This lid closes the battery recess in the outer socket of a forearm prosthesis, against sweat and rain; 300 a year, each to its wearer's scanned socket skin. Datum is the recess floor, z outward: the recess spans x −31.3 to 37.8 and y ±16.1 mm, corners 4.3 mm, and the lid must lie flush with the skin round it at the wrist end. Two 6 mm posts with M2.5 inserts stand at x 32.5 (top at z 5.3) and x −44 (top at z 12.8), both on y 0; the second stands on the socket's skin beyond the recess. A 2 mm foam gasket on the floor is to be squeezed 30 %. It also covers the rim of the battery's box, which hangs in the floor with that rim at z 0: 57 × 27 mm outside, centred on x 0 and y 0, with 1.2 mm walls. Inside those walls the gasket is open. The battery, 52 × 22.5 mm, centred at x −1.1, reaches z 3.4, and a 3 mm foam pad of 38 × 12 mm must press on it at about 2.2 mm. Nothing may stand above z 18.

Every lid follows a different skin, so it is sintered in PA12 from the scan and painted with the socket; no mould would serve twice.

The foot fills the recess with 0.3 mm of gap and is cut off at the skin. Its underside lies at z 1.4, which squeezes the 2 mm gasket by 30 %. The screws pull the lid down on the posts, so the gasket's squeeze doesn't depend on how hard they are tightened.

The far post stands to z 12.8, well above the skin. A raised cover takes it in: a frame 51.5 × 31.6 mm up to z 11.8, then a step to 48.5 × 28.6 mm and z 15. Both screws seat on 2.2 mm of lid, with countersunk heads. The cover is hollowed to a 2.2 mm roof, with a rib across it at x −16.

From x −4.6 on, the ceiling over the battery is at z 5.6, and the rib reaches down as far. That leaves the pad, which lies from x −20.1 to 17.9, its 2.2 mm over 24 of its 38 mm. Over the hollows on each side of the rib nothing backs it, and there the lid as drawn misses the brief. Over the pad, from x −20.1 to −4.6 and 12 mm wide, both hollows must be filled down to z 5.6. That adds 13.9 × 12 × 7.2 = 1,200 mm³ of PA12, little more than 1 g.

The model, in CadQuery:

```python
"""Battery lid. A raised cover on a foot that follows the socket's skin."""

import math
import cadquery as cq

SOCKET_ROWS = ((-275, -34, 41, 5, 85, 2.3, 2.1, 44), (-235, -34, 42, -2, 79, 2.3, 2.1, 38), (-205, -35, 44, -8, 72, 2.2, 2.1, 32),
               (-170, -39, 46, -14, 64, 2.1, 2.1, 25), (-130, -40, 42, -20, 55, 2.2, 2, 17), (-90, -37, 33, -24, 43, 2.2, 2, 9),
               (-50, -31, 27, -25.5, 32, 2, 2, 3), (-22, -27.5, 27, -27, 27.5, 2, 2, 0), (-2, -26.5, 26.5, -26.5, 26.5, 2, 2, 0))
BAY = (cq.Location((-113.5, -25.5, 28.5)) * cq.Location((0, 0, 0), (0, 1, 0), 14.5)
       * cq.Location((0, 0, 0), (1, 0, 0), 60))  # the battery box's seat; z points out of the socket
FRAME_X, FRAME_R, FRAME_TOP, COVER_INSET, COVER_TOP, COVER_EDGE, COVER_WALL = (-53, -1.5), 9, 11.8, 1.5, 15, 1, 1.6  # the raised cover, and the frame under it
BAY_X = (-31, 37.5)
BAY_HALF = 15.8
BAY_R = 4
BAY_GAP = 0.3
BOX_SIZE = (57, 27)
BOX_WALL = 1.2
LID_STOP = 1.4
LID_CEILING = 5.6
LID_RIB_X = -16
LID_SCREWS, LID_SEAT, POST_D, POST_LENGTH = ((32.5, 0, 7.5), (-44, 0, COVER_TOP)), 2.2, 6, 7
FOAM_SIZE = (38, 12)


def smooth(t):
    t = min(max(t, 0), 1)
    return t * t * (3 - 2 * t)


def last_at(values, x):
    """The index of the last of the rising values that is not above x."""
    return sum(v <= x for v in values) - 1


def row_at(rows, x):
    """The row at x, on curves that pass through the given rows and never overshoot them."""
    rates = [[(v - u) / (b[0] - a[0]) for u, v in zip(a, b)] for a, b in zip(rows, rows[1:])]
    slopes = [rates[0], *([2 * p * q / (p + q) if p * q > 0 else 0 for p, q in zip(a, b)] for a, b in zip(rates, rates[1:])), rates[-1]]
    k = min(max(last_at([r[0] for r in rows], x), 0), len(rows) - 2)
    h = rows[k + 1][0] - rows[k][0]
    t = (x - rows[k][0]) / h
    return [(1 + 2 * t) * (1 - t) ** 2 * a + t * (1 - t) ** 2 * h * p + t * t * (3 - 2 * t) * b + t * t * (t - 1) * h * q
            for a, b, p, q in zip(rows[k], rows[k + 1], slopes[k], slopes[k + 1])]


def arch(row, side, count):
    """Evenly spaced points on the upper (1) or lower (-1) half of a row's section, anticlockwise about X."""
    x, y0, y1, z0, z1, above, below, mid = row
    high, power = (z1 - mid, 2 / above) if side > 0 else (z0 - mid, 2 / below)
    turns = [math.pi * smooth(k / 100) / 2 for k in range(101)]
    quarter = [(math.cos(t) ** power if k < 100 else 0, math.sin(t) ** power) for k, t in enumerate(turns)]
    fine = [((y0 + y1 + side * (y1 - y0) * c) / 2, mid + high * s) for c, s in quarter + [(-c, s) for c, s in quarter[-2::-1]]]
    run = [0]
    for a, b in zip(fine, fine[1:]):
        run.append(run[-1] + math.dist(a, b))
    spots = [(last_at(run, s := run[-1] * k / count), s) for k in range(count)]
    return [cq.Vector(x, *(a + (b - a) * (s - run[i]) / (run[i + 1] - run[i]) for a, b in zip(fine[i], fine[i + 1]))) for i, s in spots]


def hoop(ring):
    return cq.Wire.assembleEdges([cq.Edge.makeSpline(ring, periodic=True, parameters=list(range(len(ring) + 1)))])


def body(rows, wall=0.0, count=12):
    """A smooth solid along X through rows, smaller by wall all round."""
    start, end = rows[0][0], rows[-1][0]
    rings = []
    for k in range(count + 1):
        x = start + (end - start) * k / count
        _, y0, y1, z0, z1, above, below, mid = row_at(rows, x)
        row = (x, y0 + wall, y1 - wall, z0 + wall, z1 - wall, above, below, mid)
        ring = arch(row, -1, 14) + arch(row, 1, 14)
        rings.append(ring[7:] + ring[:7])
    return cq.Solid.makeLoft([hoop(ring) for ring in rings])


def block(x0, x1, half, r, z0, z1):
    """A block from z0 to z1 with upright edges rounded by r."""
    return (
        cq.Workplane("XY", origin=((x0 + x1) / 2, 0, z0))
        .rect(x1 - x0, 2 * half)
        .extrude(z1 - z0)
        .edges("|Z")
        .fillet(r)
    )


def bay_block(z0, z1):
    return block(*BAY_X, BAY_HALF, BAY_R, z0, z1)


def frame_block(less, z0, z1):
    return block(FRAME_X[0] + less, FRAME_X[1] - less, BAY_HALF - less, FRAME_R - less, z0, z1)


def sink_radius(d):
    return 1.12 * d + 0.05


def screw_room(d):
    """The room of an ISO 10642 screw whose head's top lies at z = 0, and of the post under its seat."""
    head, shank, post = sink_radius(d), d / 2 + 0.2, POST_D / 2 + BAY_GAP
    return (
        cq.Workplane("XZ")
        .polyline([
            (0, -LID_SEAT - POST_LENGTH), (post, -LID_SEAT - POST_LENGTH), (post, -LID_SEAT), (shank, -LID_SEAT),
            (shank, shank - head + 0.05), (head, 0.05), (head, 9), (0, 9),
        ])
        .close()
        .revolve(360, (0, 0, 0), (0, 1, 0))
    )


inside, (end, half), roof = BAY.inverse, (size / 2 - BOX_WALL for size in BOX_SIZE), FOAM_SIZE[1] / 2 + 1

# behind the recess the cover lies over the socket
wall = cq.Workplane(obj=body(SOCKET_ROWS, -BAY_GAP, count=18).moved(inside)).cut(bay_block(0, COVER_TOP))

cover = (
    frame_block(0, LID_STOP, FRAME_TOP).faces(">Z").edges().fillet(COVER_EDGE)
    .union(frame_block(COVER_INSET, LID_STOP, COVER_TOP).faces(">Z").edges().fillet(COVER_EDGE))
    .cut(wall)
)

# the hollow under the cover, less the box's end wall and a rib
hollow = (
    frame_block(COVER_INSET + COVER_WALL, 0, COVER_TOP - LID_SEAT)
    .cut(cq.Workplane("XY", origin=(BAY_X[0], 0, 0)).box(-end - BAY_X[0], 2 * BAY_HALF, COVER_TOP, centered=(False, True, False)))
    .cut(cq.Workplane("XY", origin=(LID_RIB_X, 0, 0)).box(COVER_WALL, 2 * BAY_HALF, COVER_TOP, centered=(True, True, False)))
)

box_room = (
    cq.Workplane("YZ")
    .polyline([(-half, 0), (half, 0), (half, LID_CEILING - 2.6), (roof, LID_CEILING), (-roof, LID_CEILING), (-half, LID_CEILING - 2.6)])
    .close()
    .extrude(end, both=True)
)

lid = (
    bay_block(LID_STOP, LID_STOP + COVER_TOP)
    .intersect(cq.Workplane(obj=body(SOCKET_ROWS, count=18).moved(inside)))
    .union(cover)
    .cut(hollow)
    .cut(box_room)
)
for place in LID_SCREWS:
    lid = lid.cut(screw_room(2.5).translate(place))

result = lid
```
